- A robot's cables and air hoses rise through its hollow turn reducer. This part keeps them off the reducer's input shaft and pulley, which spin at up to 1,667 rpm while the arm turns at 200 degrees/s.
- It is carried by the arm's floor and turns with it. Datum: the floor's top face, on the turning axis. The floor has a 27 mm hole, 5 mm deep, which opens below into a recess 37 mm across.
- The spinning bore is 29 mm wide, and 43 mm over its last 8.5 mm. It begins 6 mm below the datum and ends 74 mm below it.
- Screw heads on the floor leave a circle of 50 mm free.
- It goes in from above, before the arm is set on the reducer.
- The cables twist by 165 degrees either way and must not chafe at the ends. They are drawn out through here for a belt change, plugs included, so the passage should be wide.
- Clean room, no grease. 200 a year.

Cables that touched the spinning bore would soon wear through, so the tube lines all of it and ends 75 mm below the floor's top, 1 mm past the pulley. Acetal suits it: it slides well dry, and it is springy enough to snap into place. At 200 a year it is turned from rod.

The tube is 26.8 mm outside, which leaves 1.1 mm to the 29 mm bore, or 0.8 mm at its mouth. A wall of 1.4 mm keeps a 24 mm passage for cables and plugs.

A 33 mm collar rests on the floor, inside the ring of screw heads. Below it the seat is 0.08 mm larger than the 27 mm hole, so the tube does not rattle. A bead then snaps out under the floor with 0.1 mm play. It stands 0.3 mm over the hole's radius, so going in it is squeezed by 0.3/13.5 = 2.2%, which acetal takes. The bead is a closed ring, so this needs a push of 1 to 2 kN: an arbor press sets the tube home by its collar, not a hand. A short taper leads it in.

Both ends of the passage are bevelled, so the twisting cables meet no sharp edge.

CAD program (CadQuery, mm):

```python
"""Turn cable tube."""

import cadquery as cq

# the belt pulley's face
face = 17

# the hollow reducer: heights from its own flange's seat, 28 mm below the floor's top; the output looks up, the input down
output_z = 21
input_z = -33.5
bore = 29

PULLEY_SPIGOT = 4.5
HUB_FLOOR = 7  # under the M4 output screws
TUBE_PRESS, TUBE_BEAD = 0.04, 0.3  # the tube's seat and the bead under it, over the radius of the floor's hole
SHAFT_ROOM = 2

floor = HUB_FLOOR
# From the arm's floor to 1 mm past the input pulley
length = round(floor + output_z - input_z - PULLEY_SPIGOT + face + 1)

catch, outside = SHAFT_ROOM - floor - 0.1, bore / 2 - 1
tube = (
    cq.Workplane("XZ")
    .polyline([
        (outside - 1.5, 1), (outside - 1.5, 0.6 - length), (outside - 0.9, -length), (outside - 0.4, -length), (outside - 0.1, 0.6 - length),
        (outside - 0.1, catch - 2), (outside + TUBE_BEAD, catch - 0.5), (outside + TUBE_BEAD, catch), (outside + TUBE_PRESS, catch),
        (outside + TUBE_PRESS, 0), (outside + 3, 0), (outside + 3, 2), (outside - 0.5, 2),
    ])
    .close()
    .revolve(360, (0, 0, 0), (0, 1, 0))
)

result = tube
```
